At the right rear corner of a mower's outer body three plastic panels meet, and one bracket has to tie them together. We need 20,000 a year.

Positions are from the ground under the axle: x rearward, y to the right, z up. The hood has two bosses that end at z 228, at (−12, 132) and (28, 127). The cowl has two at the same height, at (30, 150) and (68, 147). The tail panel has two that end at x 87, at y 145 and z 204 and 188. All take 4.2 mm screws, driven from below or from the front.

The right tyre starts at y 160; it has 113.3 mm radius about z 113. The body can shift 7 mm toward it. When the mower backs into something, the tail panel brings 70 N forward to this bracket. It gets wet.

Four bosses end in one level plane and two in an upright one, so a plate with one bend reaches all six. It is stamped from 3 mm S355 and painted. A plastic angle of the same strength would be much thicker, and the tyre leaves no room for it.

The plate's top lies at z 228 and the leg's rear face at x 87. The leg is 24 mm wide and goes down to z 180. A push of 70 N between its screws acts about 30 mm below the plate: 2,100 N·mm over 24 × 3² / 6 = 36 mm³ gives 58 MPa, far below the steel's 355.

The leg's outer edge is at y 152, 8 mm from the tyre. The plate reaches out to y 157, but only behind x 22, where the tyre's top has fallen below its underside; ahead of that its edge is cut back. A straight cut from (20, 157) to the front corner isn't enough: when the body shifts its 7 mm, such an edge runs into the tyre between x 10 and 17, whose top stands there up to 0.9 mm above the plate's underside. So the edge steps in from (26, 157) to (22, 152), where it turns forward with a 2 mm radius. At full shift it stays 0.9 mm from the tyre's side up to x 22, and behind that 1 mm above its top. The inner bend radius is 3 mm, one sheet thickness, and the six holes are 4.6 mm.

CAD program (build123d, mm):

```python
"""Tail bracket right."""

import math
from build123d import *

BRACKET_Z, BRACKET_X, BRACKET_T, BRACKET_R, BRACKET_LEG, BRACKET_FOOT_Z = 228, 87, 3, 3, (128, 152), 180  # top face, rear face, sheet, bend
BRACKET_PLATE = [(-20, 124, 4), (36, 119, 4), (78, BRACKET_LEG[0], 0), (78, BRACKET_LEG[1], 0), (74, 156, 2), (26, 157, 4), (22, 152, 2), (-20, 141, 4)]  # its outer edge steps in beside the tyre's top
BRACKET_HOOD, BRACKET_COWL, BRACKET_TAIL = [(-12, 132), (28, 127)], [(30, 150), (68, 147)], [(145, 204), (145, 188)]  # screws
CLEAR = 4.6


def outline(corners, z=0, grow=0, least=0.5):
    """A closed line through corners (x, y, radius), anticlockwise, set outward by grow."""
    points, ends = [Vector(x, y, z) for x, y, _ in corners], []
    for i, point in enumerate(points):
        a, b = (point - points[i - 1]).normalized(), (points[(i + 1) % len(points)] - point).normalized()
        turn = math.atan2(a.cross(b).Z, a.dot(b))
        out = Vector(a.Y + b.Y, -a.X - b.X).normalized()
        point += out * (grow / math.cos(turn / 2))
        radius = corners[i][2] and max(corners[i][2] + math.copysign(1, turn) * grow, min(least, corners[i][2]))
        run = radius * math.tan(abs(turn) / 2)
        ends.append((point - a * run, point - out * math.copysign(radius / math.cos(turn / 2) - radius, turn), point + b * run))
    edges = []
    for i, arc in enumerate(ends):
        if corners[i][2]:
            edges.append(Edge.make_three_point_arc(*arc))
        edges.append(Edge.make_line(arc[2], ends[(i + 1) % len(ends)][0]))
    return Wire(edges)


def bore(d, z0, z1, x=0, y=0):
    return Solid.make_cylinder(d / 2, abs(z1 - z0), Plane((x, y, min(z0, z1))))


FROM_FRONT = Plane((0, 0, 0), x_dir=(0, 1, 0), z_dir=(1, 0, 0))  # y and z across, x along

inner, leg = BRACKET_X - BRACKET_T, BRACKET_PLATE[2][0]
with BuildPart() as bracket:
    with BuildSketch(Plane.XY.offset(BRACKET_Z)):
        add(Face(outline(BRACKET_PLATE)))
        with Locations(*BRACKET_HOOD, *BRACKET_COWL):
            Circle(CLEAR / 2, mode=Mode.SUBTRACT)
    extrude(amount=-BRACKET_T)
    with BuildSketch(Plane.XZ.offset(-BRACKET_LEG[0])):
        add(Face(outline([(leg, BRACKET_Z, 0), (leg, BRACKET_Z - BRACKET_T, 0), (inner, BRACKET_Z - BRACKET_T, BRACKET_R), (inner, BRACKET_FOOT_Z, 0), (BRACKET_X, BRACKET_FOOT_Z, 0), (BRACKET_X, BRACKET_Z, BRACKET_R + BRACKET_T)])))
    extrude(amount=BRACKET_LEG[0] - BRACKET_LEG[1])
    add([FROM_FRONT * bore(CLEAR, inner - 1, BRACKET_X + 1, y, z) for y, z in BRACKET_TAIL], mode=Mode.SUBTRACT)

result = bracket.part
```
